A small servo motor drives a belt through a vertical jack shaft. This part holds the shaft's bearings and carries the motor's plate. Measure from the shaft's axis and from the tops of the two legs it stands on (z = 0).

Legs: 8 mm thick, 46 mm deep, inner faces 62 mm apart, each with two M4 screws at y ±14, z -17. Bearings: two 626 (19 mm outside, 6 mm wide), the lower from z = -27, the upper ending at z = -4, with a spacer between. A retaining plate, 38 mm in diameter, lies on the upper one with M3 screws at x ±13. A 19 mm coupling turns from z = -1 to 19; its set screws at z 2 and 16 need a key from the front. The motor plate, 78 × 46 mm, lies at z = 24 with M3 screws at (±35, ±16.5) and must be concentric with the shaft. A front cover takes M3 screws at x ±35, z 13. The pulley's top is at z = -31. Belt pull peaks at 23 N, at z = -44.5.

Alignment decides this part: the coupling sits between a shaft held here and a motor centred here. One aluminium block therefore carries both seats, bored in one set-up.

- The 19 mm bearing bore is 23 mm deep, for two bearings and the 11 mm spacer. It ends on a 3 mm lip with a 16 mm hole.
- Above it a 40 mm well, 28 mm deep, gives the coupling room. Its mouth centres a ring on the motor plate.

The lower part is 62 mm wide and fits between the legs. The upper part widens to 78 mm, so the block rests on the legs by its shoulders and the M4 screws do not carry its weight. Two 8 mm holes in the front let a key reach the coupling's set screws.

The belt pulls 20.5 mm below the lower bearing's middle, and the bearings are 17 mm apart. That bearing takes 23 × 37.5 / 17 = 51 N, and perhaps twice that with the belt's pretension, still little for the seat.

CAD program (build123d, mm):

```python
"""Shaft block. Rests on the legs by its shoulders. Its well is bored in line with the bearing seat, and centres the motor plate.
The solid's z = 0 is its underside, 30 mm below the tops of the legs; the constants count heights from the underside of the machine's base."""

import math
from typing import NamedTuple
from build123d import *

UP, DOWN, LEFT, RIGHT, FRONT, BACK = (0, 0, 1), (0, 0, -1), (-1, 0, 0), (1, 0, 0), (0, -1, 0), (0, 1, 0)
SIDES = (-1, 1)
ON = (Align.CENTER, Align.CENTER, Align.MIN)
PITCH = {3: 0.5, 4: 0.7, 5: 0.8, 6: 1, 8: 1.25}
CLEARANCE = {3: 3.4, 4: 4.5, 5: 5.5, 6: 6.6}
WASHER = {3: (7, 3.2, 0.5), 4: (9, 4.3, 0.8), 5: (10, 5.3, 1)}  # ISO 7089: outside, bore, thickness
toothed_t = 0.4
stroke = 260
thin_sheet, sheet = 1, 1.5
edge_break = 0.5
base_w, base_t = 205, 12
prong_out = 57
column_y = 71
column_t = 15
column_top = 435
column_back = column_y + column_t
ear_z = 406
column_rib_x, column_rib_t, column_rib_d = 64, 12, 54
column_side, rear_y = column_rib_x + column_rib_t / 2, column_back + column_rib_d
top_plate_t = 12
top_plate_float = 0.8  # each way on its screws, to set the ball screw parallel to the rails
column_mid = column_y + column_t / 2
column_screw_x, column_screw_ys, column_screw_zs = 38, (100, 128), range(40, 401, 120)
top_screw_x, top_screw_y = 45, 120
rail_x, block_holes = 77.5, 20
rail_l = 420
rail_z = 14
rail_end = 10
rail_pitch = 25
rail_grip = 3.5
shoulder = 2
rail_y = column_y + shoulder
block_zs = (315, 395)
axis_y = 105
jack_bearing = (6, 19, 6, 10.2)
housing_z = 66
housing_h = 21
shim_t = 0.5  # in front of the housing; picked from 0.3 to 0.8 at assembly, to bring the screw's foot under the nut
housing_front = column_back + shim_t
housing_d = 2 * (axis_y - housing_front)
housing_screw_x = 24
housing_grip = 24
cap_t = 4
cap_circle = 29
cap_gap = 0.7  # under the flange, so that the spigot clamps two outer rings that are each 0.25 under size
nut_z = 376
flange_t = 10
flange_circle = 32
nut_bracket_screw_x, nut_bracket_screw_zs = 15, (386, 402)
brake_h = 14
brake_circle = 42
brake_z = column_top + top_plate_t
dust_cap_h = 25
dust_cap_circle = 58
motor_y = 18
stand_w = 78
stand_d = 46
stand_top = 116
motor_plate_t = 5
leg_t = 8
foot_t = 6
leg_x, motor_plate_z = (stand_w - leg_t) / 2, stand_top - motor_plate_t
leg_top = 87  # under the shaft block's shoulder
foot_screw_x, stand_screw_y = 44, 16.5
stand_front = motor_y - stand_d / 2
stand_cover_zs = (34, 100)
liner_screw_x = 76
liner_screw_ys = (14, 32)
neck_h = 11
motor_z = stand_top + neck_h
motor_circle = 22
shaft_block_z, shaft_block_lip, shaft_block_screw_y, shaft_block_screw_z = 57, 3, 14, 70
shaft_block_h = motor_plate_z - shaft_block_z
well_d = 40
well_z = 83
key_hole_d = 8
jack_lip_bore = 16
coupling_z = 86
coupling_sets = (3, 17)
retainer_screw_x = 13
frame_w, frame_t, frame_y, frame_top = 190, 15, 45, 765
frame_back, frame_mid = frame_y + frame_t, frame_y + frame_t / 2
frame_rib_screw_zs = range(355, 736, 95)
shield_x = 67.5
shield_zs = (432, 565, 698)
flag_z = 338
flag_h = 28
flag_screw_zs = (368, 392)
sub_plate_screw_xs = (69, 87)
sub_plate_screw_y = 30
level_r = 114
level_angles = (270, 30, 150)
level_l = 35
level_head = 6.4
pull_sunk = 5  # a pull screw inside each levelling screw draws the platform onto it
seat_floor = 2
platform_t = 8
platform_z = 790
platform_top = platform_z + platform_t
apron_screw_x, apron_screw_ys = 98, (0, 92)
guide_h = 10
h_bar_w = 5
groove_play = 0.05
groove_adjust, guide_adjust = 0.5, 0.75  # each way
guide_front_screw, guide_rear_screw, guide_front_grip = (79, -12), (80, 12), 5
groove_w = h_bar_w + groove_play
centre_screw_x, centre_screw_y, centre_grip = 18, 6, 3.5  # y: from the groove's flank
centre_recess = 1.5
button_x = 35
holder_h = 23
holder_screw_y = 13
sensor_t = 7
sensor_holes = 19
sensor_hole_y = 11.5
beam_x, beam_y = (frame_w + sheet) / 2, 94
limit_trip = 1.5  # the limits trip this far beyond the stroke
home_z, bottom_z = flag_z + flag_h, flag_z - stroke
travel_beams = [(-1, home_z, 0), (1, home_z, limit_trip), (1, bottom_z, -limit_trip)]  # side, height, setting: home, upper limit, lower limit
ledge_t = 5
ledge_screws = (12.5, 20.5)
bar_x = 147
bar_y = 127.5
bar_w = 20
bar_z1 = 762
standoff_zs = (319, 399)
top_block_h = 43
top_block_screw_y = 6
ear_screw_y = 79
skirt_screw_ys, skirt_screw_z = (36, ear_screw_y), 7
rear_cover_zs = (40, 230, 420)
bracket_w = 2 * (prong_out + sheet)
bracket_y = -22
opening_zs = ((33, 93), (115, 187))
bracket_screw_ys = (-14, -3)
amplifier_z = 222.5
amplifier_holes = (-2, 16)
post_y = -14
post_z = 120
post_l = 31.5
post_end = bracket_w / 2 + post_l
p_clip_t = 2
lug_x = -60
lug_y = 26
lug_t = 0.8
table_lug_x, table_lug_y = 8, 146
small_ferrite_d = 19
case_rounding = 0.4
front_ferrite_y = -122
tie_ear_y = 9
tie_ear_t = 2
board_t = 1.6
board_holes = 90
guard_t = 2
pillar_l = 15
board_z = 15  # the height of its feet
board_x, board_reach, board_turn = 4, 55, 39  # reach: from the sill that it lies on to its middle
board_top = board_z + board_t
guard_z = board_top + pillar_l
board_earth = (17, -14)
shaft_block_at = Pos(0, motor_y, shaft_block_z)
centre_bars_at = [Pos(0, axis_y + s * groove_w / 2, platform_top) * Rot(Z=90 - 90 * s) for s in SIDES]
earth_at = Pos(lug_x, lug_y, base_t) * Rot(Z=-90)
table_earth_at = Pos(table_lug_x, table_lug_y, platform_z) * Rot(X=180)
bracket_tie_at = Pos(-bracket_w / 2, post_y + tie_ear_y, post_z) * Rot(Y=-90)
bracket_nut_at = bracket_tie_at * Pos(0, -tie_ear_y, -sheet) * Rot(X=180)
sill_z, case_r = opening_zs[0][0], case_rounding * small_ferrite_d
board_run, board_rise = bracket_y - (front_ferrite_y - small_ferrite_d / 2 + case_r), sill_z - (small_ferrite_d - case_r)
board_lean = math.degrees(math.atan2(board_rise, board_run) - math.asin(case_r / math.hypot(board_run, board_rise)))
board_at = Pos(board_x, bracket_y, sill_z) * Rot(X=board_lean) * Pos(0, -board_reach, -board_z) * Rot(Z=board_turn)
board_earth_at = board_at * Pos(*board_earth, board_z) * Rot(X=180)
board_nut_at = board_earth_at * Pos(Z=2 * lug_t + toothed_t)


def facing(point, way):
    """A place whose z axis points along way."""
    return Location(Plane(origin=point, z_dir=way))


def circle_of(y, z, diameter, angles):
    return [(diameter / 2 * math.cos(math.radians(a)), y + diameter / 2 * math.sin(math.radians(a)), z) for a in angles]


def row(way, points):
    return [facing(p, way) for p in points]


def pairs(way, points):
    """Each point and its mirror image across x = 0, the left ones first."""
    return [facing((s * x, y, z), (s * way[0], way[1], way[2])) for s in SIDES for x, y, z in points]


class Screws(NamedTuple):
    """A screwed joint. The places lie on the tapped face and point toward the heads; grip lies under a head, sunk is its counterbore.
    With adjust, the holes let the piece be set so far each way."""
    standard: str
    m: int
    length: int
    places: list
    grip: float
    sunk: float = 0
    adjust: float = 0

    @property
    def clearance(self):
        return self.m + 2 * self.adjust if self.adjust else CLEARANCE[self.m]

    @property
    def heads(self):
        return [place * Pos(Z=self.grip) for place in self.places]


CAP, BUTTON = "ISO4762", "ISO7380"
DIAGONALS = (45, 135, 225, 315)
rail_holes = range(rail_end, rail_l, rail_pitch)
block_pattern = [(u * block_holes / 2, v * block_holes / 2) for u in SIDES for v in SIDES]
board_pattern = [(u * board_holes / 2, v * board_holes / 2) for u in SIDES for v in SIDES]
travel_sensors_at = [Pos(s * beam_x, beam_y, z + setting - sensor_t / 2) for s, z, setting in travel_beams]
seats_at = [Pos(p) for p in circle_of(axis_y, platform_z, 2 * level_r, level_angles)]
post_at = Pos(bracket_w / 2, post_y, post_z) * Rot(Y=90)
screws = {
    "Column screw": Screws(CAP, 5, 16, pairs(DOWN, [(column_screw_x, column_mid, base_t), *[(column_rib_x, y, base_t) for y in (column_mid, *column_screw_ys)]]), 6, 6),
    "Column rib screw": Screws(CAP, 5, 20, pairs(FRONT, [(column_rib_x, column_back, z) for z in column_screw_zs]), 9, 6),
    "Top plate screw": Screws(CAP, 5, 25, pairs(UP, [(top_screw_x, column_mid, column_top), (column_rib_x, top_screw_y, column_top)]),
                              top_plate_t + WASHER[5][2], adjust=top_plate_float),
    "Rail screw": Screws(CAP, 3, 10, pairs(FRONT, [(rail_x, rail_y, rail_z + z) for z in rail_holes]), rail_grip),
    "Housing screw": Screws(CAP, 6, 35, pairs(BACK, [(housing_screw_x, column_back, housing_z + housing_h / 2)]), housing_grip, shim_t + housing_d - housing_grip),
    "Cap screw": Screws(CAP, 3, 10, row(UP, circle_of(axis_y, housing_z + housing_h, cap_circle, DIAGONALS)), cap_gap + cap_t),
    "Dust cap screw": Screws(CAP, 3, 30, row(UP, circle_of(axis_y, brake_z, dust_cap_circle, DIAGONALS)), dust_cap_h),
    "Ball nut screw": Screws(CAP, 4, 20, row(DOWN, circle_of(axis_y, nut_z, flange_circle, (30, 150, 210, 330))), flange_t),
    "Brake screw": Screws(CAP, 3, 20, row(UP, circle_of(axis_y, brake_z, brake_circle, (30, 150, 270))), brake_h),
    "Foot screw": Screws(CAP, 4, 16, pairs(UP, [(foot_screw_x, motor_y + s * stand_screw_y, base_t) for s in SIDES]), foot_t + WASHER[4][2]),
    "Shaft block screw": Screws(CAP, 4, 12, pairs(RIGHT, [(leg_x - leg_t / 2, motor_y + s * shaft_block_screw_y, shaft_block_screw_z) for s in SIDES]), 3.5, 4.5),
    "Retainer screw": Screws(BUTTON, 3, 8, pairs(UP, [(retainer_screw_x, motor_y, well_z)]), sheet),
    "Motor plate screw": Screws(CAP, 3, 10, pairs(UP, [(leg_x, motor_y + s * stand_screw_y, motor_plate_z) for s in SIDES]), motor_plate_t + WASHER[3][2]),
    "Motor screw": Screws(CAP, 3, 20, row(DOWN, circle_of(motor_y, motor_z, motor_circle, DIAGONALS)), neck_h + motor_plate_t),
    "Stand cover screw": Screws(BUTTON, 3, 6, pairs(FRONT, [(leg_x, stand_front, z) for z in stand_cover_zs]), thin_sheet),
    "Liner screw": Screws(BUTTON, 3, 8, pairs(UP, [(liner_screw_x, y, base_t) for y in liner_screw_ys]), thin_sheet),
    "Guide block screw": Screws(CAP, 3, 14, pairs(FRONT, [(rail_x + u, frame_back, z + v) for z in block_zs for u, v in block_pattern]), 11, 4),
    "Nut bracket screw": Screws(CAP, 4, 20, pairs(FRONT, [(nut_bracket_screw_x, frame_back, z) for z in nut_bracket_screw_zs]), 10.5, 4.5),
    "Frame rib screw": Screws(CAP, 4, 20, pairs(BACK, [(rail_x, frame_y, z) for z in frame_rib_screw_zs]), 10.5, 4.5),
    "Shield screw": Screws(BUTTON, 3, 8, pairs(BACK, [(shield_x, frame_back, z) for z in shield_zs]), thin_sheet),
    "Flag screw": Screws(CAP, 4, 8, pairs(RIGHT, [(frame_w / 2, frame_mid, z) for z in flag_screw_zs]), sheet),
    "Sub-plate screw": Screws(CAP, 5, 16, pairs(UP, [*[(x, frame_mid, frame_top) for x in sub_plate_screw_xs], (rail_x, sub_plate_screw_y, frame_top)]), 6, 6),
    "Pull screw": Screws(CAP, 4, 45, row(DOWN, [at.position for at in seats_at]), seat_floor + level_l + level_head - pull_sunk, pull_sunk),
    "Apron screw": Screws(BUTTON, 4, 8, pairs(DOWN, [(apron_screw_x, y, platform_z) for y in apron_screw_ys]), thin_sheet),
    "Guide front screw": Screws(CAP, 4, 12, pairs(UP, [(*guide_front_screw, platform_top)]), guide_front_grip + WASHER[4][2], adjust=guide_adjust),
    "Guide rear screw": Screws(BUTTON, 4, 18, pairs(UP, [(*guide_rear_screw, platform_top)]), guide_h + WASHER[4][2], adjust=guide_adjust),
    "Centre bar screw": Screws(BUTTON, 3, 12, [at * Pos(s * centre_screw_x, centre_screw_y, -centre_recess) for at in centre_bars_at for s in SIDES],
                               centre_recess + centre_grip + WASHER[3][2], adjust=groove_adjust),
    "Holder screw": Screws(CAP, 3, 20, row(DOWN, [(button_x + s * sensor_holes / 2, axis_y - holder_screw_y, platform_z) for s in SIDES]), 14, holder_h - 14),
    "Presence sensor screw": Screws(CAP, 3, 12, row(DOWN, [(button_x + s * sensor_holes / 2, axis_y + sensor_hole_y, platform_z - holder_h) for s in SIDES]), sensor_t),
    "Travel sensor screw": Screws(CAP, 3, 12, [at * Pos(s * sensor_holes / 2, sensor_hole_y) for at in travel_sensors_at for s in SIDES], sensor_t),
    "Sensor bracket screw": Screws(CAP, 3, 12, [facing((s * column_side, beam_y + sensor_hole_y, z - sensor_t / 2 - drop), (s, 0, 0))
                                                for s, z, _ in travel_beams for drop in ledge_screws], ledge_t),
    "Side bar screw": Screws(CAP, 6, 25, pairs(RIGHT, [(bar_x - bar_w / 2, bar_y, z) for z in standoff_zs]), 13, 7),
    "Top block screw": Screws(CAP, 4, 40, pairs(UP, [(bar_x, bar_y + s * top_block_screw_y, bar_z1) for s in SIDES]), 30, top_block_h - 30),
    "Front cover screw": Screws(BUTTON, 3, 8, pairs(RIGHT, [(base_w / 2, ear_screw_y, ear_z), *[(base_w / 2, y, skirt_screw_z) for y in skirt_screw_ys]]), sheet),
    "Rear cover screw": Screws(BUTTON, 3, 6, pairs(BACK, [(column_rib_x, rear_y, z) for z in rear_cover_zs]), thin_sheet),
    "Board bracket screw": Screws(CAP, 3, 8, pairs(RIGHT, [(prong_out, y, base_t / 2) for y in bracket_screw_ys]), sheet),
    "Amplifier screw": Screws(BUTTON, 3, 8, row(BACK, [(x, bracket_y, amplifier_z) for x in amplifier_holes]), sheet),
    "Cord post screw": Screws(BUTTON, 3, 8, row(LEFT, [post_at.position]), sheet),
    "Cord clip screw": Screws(BUTTON, 3, 8, row(RIGHT, [(post_end, post_y, post_z)]), p_clip_t),
    "Bracket tie screw": Screws(BUTTON, 3, 8, [bracket_nut_at * Rot(X=180)], sheet + tie_ear_t),
    "Earth screw": Screws(CAP, 3, 8, [earth_at], toothed_t + lug_t),  # its seat and thread are masked in anodising
    "Table earth screw": Screws(CAP, 3, 8, [table_earth_at], toothed_t + lug_t),  # masked likewise
    "Board earth screw": Screws(BUTTON, 3, 8, [board_nut_at * Rot(X=180)], board_t + 2 * lug_t + toothed_t),
    "Board screw": Screws(BUTTON, 3, 6, [board_at * Pos(x, y) * Rot(X=180) for x, y in board_pattern], 0),  # kept in its feet while the board is off the bracket
    "Guard screw": Screws(BUTTON, 3, 6, [board_at * Pos(x, y, guard_z) for x, y in board_pattern], guard_t),
}


def span(u0, u1, v0, v1, radius=0, mode=Mode.ADD):
    """A rectangle between four edges, in the open sketch."""
    with Locations(((u0 + u1) / 2, (v0 + v1) / 2)):
        if radius:
            RectangleRounded(abs(u1 - u0), abs(v1 - v0), radius, mode=mode)
        else:
            Rectangle(abs(u1 - u0), abs(v1 - v0), mode=mode)


def centred(width, v0, v1, radius=0, mode=Mode.ADD):
    span(-width / 2, width / 2, v0, v1, radius, mode)


def rod(diameter, z0, z1, mode=Mode.ADD):
    with Locations((0, 0, z0)):
        Cylinder(diameter / 2, z1 - z0, align=ON, mode=mode)


def bore(diameter, z0, z1):
    rod(diameter, z0, z1, Mode.SUBTRACT)


def thread_depth(m, engaged):
    return math.ceil(engaged + 1.5 * PITCH[m])


def tap(m, engaged):
    """A blind tapped hole down from the current place, drilled three pitches past its thread."""
    depth = thread_depth(m, engaged)
    bore(m, -depth, 0)
    bore(round(m - PITCH[m], 1), -depth - 3 * PITCH[m], -depth)


def tapped_holes(at, *joints, through=0):
    """The threads of those joints, in a piece that stands at at."""
    for joint in map(screws.get, joints):
        with Locations([at.inverse() * place for place in joint.places]):
            if through:
                bore(joint.m, -through, 0)
            else:
                tap(joint.m, joint.length - joint.grip)


def mouth(builder, diameter, z):
    """The round edge of that diameter at that height."""
    return [e for e in builder.edges().filter_by(GeomType.CIRCLE) if abs(e.radius - diameter / 2) < 1e-4 and abs(e.arc_center.Z - z) < 1e-4]


floor = well_z - shaft_block_z
with BuildPart() as part:
    with BuildSketch(Plane.XZ):
        centred(stand_w - 2 * leg_t, 0, shaft_block_h)
        centred(stand_w, leg_top - shaft_block_z, shaft_block_h)
    extrude(amount=stand_d / 2, both=True)
    bore(jack_lip_bore, 0, shaft_block_lip)
    bore(jack_bearing[1], shaft_block_lip, floor)  # H7, for two 626 bearings
    bore(well_d, floor, shaft_block_h)  # H7
    chamfer(mouth(part, jack_bearing[1], floor) + mouth(part, well_d, shaft_block_h), edge_break)
    with Locations(row(FRONT, [(0, 0, coupling_z + z - shaft_block_z) for z in coupling_sets])):  # a key reaches the coupling's set screws
        bore(key_hole_d, 0, stand_d / 2)
    tapped_holes(shaft_block_at, "Shaft block screw", "Retainer screw", "Motor plate screw", "Stand cover screw")

result = part.part
```
